In a small brushless motor whose outer shell turns a propeller, this is the fixed core, bolted to a quadcopter's arm. Heights count from the arm's top face: four M3 screws on a 16 mm circle come up to 4 mm, two 4 x 9 x 4 mm ball bearings lie with their outer end faces at 0 and 12.5 mm, and a stator with an 11 mm bore, which clears the rotor's magnets by 0.2 mm, sits with its underside at 6.7 mm, its copper reaching down to 5.2 mm from 7.3 mm radius outward. The propeller pulls the shaft up with 11 N through the lower bearing and the stator reacts with 0.13 N m, outdoors in dust; 1,600 are needed a year.

Bearings and stator must share one axis, because the air gap round the stator is small. So I turn the piece from 7075 aluminium and mill only the foot.

A tube of 10.96 mm carries the stator outside, with 0.02 mm a side for adhesive, on a 12.4 mm shoulder at 6.7 mm. Inside, each end is bored for a bearing to 8.981 to 8.996 mm, a light press. That leaves a wall of about 1 mm. The 8 mm bore between the seats forms two steps; the lower bearing pushes up against its step, so the 11 N never loads the press fit.

The foot is 3.5 mm thick, which gives seven turns of M3 thread. The screw tips end 0.5 mm above it and 1.2 mm below the copper. Four lobes of 2.9 mm radius surround the threads, and the metal between them is scooped away.

The model, in build123d:

```python
"""Motor base."""

import math
from build123d import *

M3 = 3
MOTOR_PCD = 16
FOOT_H, FOOT_LOBE_R, FOOT_SCOOP = 3.5, 2.9, (11.2, 4)
BEARING_D = 9
BEARING_W = 4
BEARING_SEAT = BEARING_D - 0.01
TUBE_D, TUBE_H, TUBE_STEP_D, SHOULDER_D, LEAD_IN = 10.96, 12.5, 8, 12.4, 0.3
STATOR_Z = 6.7
ON_BASE = (Align.CENTER, Align.CENTER, Align.MIN)


def tangents(arcs):
    """The straight from each arc to the next: its start, end and heading."""
    runs = []
    for (xa, ya, ra), (xb, yb, rb) in zip(arcs, arcs[1:]):
        heading = math.atan2(yb - ya, xb - xa) + math.asin((ra - rb) / math.hypot(xb - xa, yb - ya))
        right = Vector(math.sin(heading), -math.cos(heading))
        runs.append((Vector(xa, ya) + right * ra, Vector(xb, yb) + right * rb, heading))
    return runs


def chain(arcs, closed=False):
    runs = tangents(arcs + arcs[:1] * closed)
    with BuildLine() as line:
        for start, end, _ in runs:
            Line(start, end)
        for (_, end, heading), (start, _, _) in zip(runs, runs[1:] + runs[:1] * closed):
            if (start - end).length > 1e-6:
                TangentArc(end, start, tangent=(math.cos(heading), math.sin(heading)))
    return line.line


def outline(arcs):
    with BuildSketch() as sketch:
        with BuildLine():
            add(chain(arcs, closed=True))
        make_face()
    return sketch.sketch


def turned(x, y, angle):
    point = Vector(x, y).rotate(Axis.Z, angle)
    return point.X, point.Y


def foot_outline():
    scoop_at, scoop_r = FOOT_SCOOP
    return outline([arc for angle in range(0, 360, 90) for arc in (
        (*turned(scoop_at, 0, angle), -scoop_r), (*turned(MOTOR_PCD / 2, 0, angle + 45), FOOT_LOBE_R))])


with BuildPart() as base:
    extrude(foot_outline(), amount=FOOT_H)
    Cylinder(SHOULDER_D / 2, STATOR_Z, align=ON_BASE)
    Cylinder(TUBE_D / 2, TUBE_H, align=ON_BASE)
    Hole(TUBE_STEP_D / 2)
    with Locations((0, 0, 0), (0, 0, TUBE_H - BEARING_W)):
        Cylinder(BEARING_SEAT / 2, BEARING_W, align=ON_BASE, mode=Mode.SUBTRACT)
    rims = base.edges().filter_by(GeomType.CIRCLE).group_by(Axis.Z)
    chamfer(rims[-1] + rims[0].filter_by(lambda e: math.isclose(e.radius, BEARING_SEAT / 2)), LEAD_IN)
    with PolarLocations(MOTOR_PCD / 2, 4, 45):
        Hole(M3 / 2)

result = base.part
```
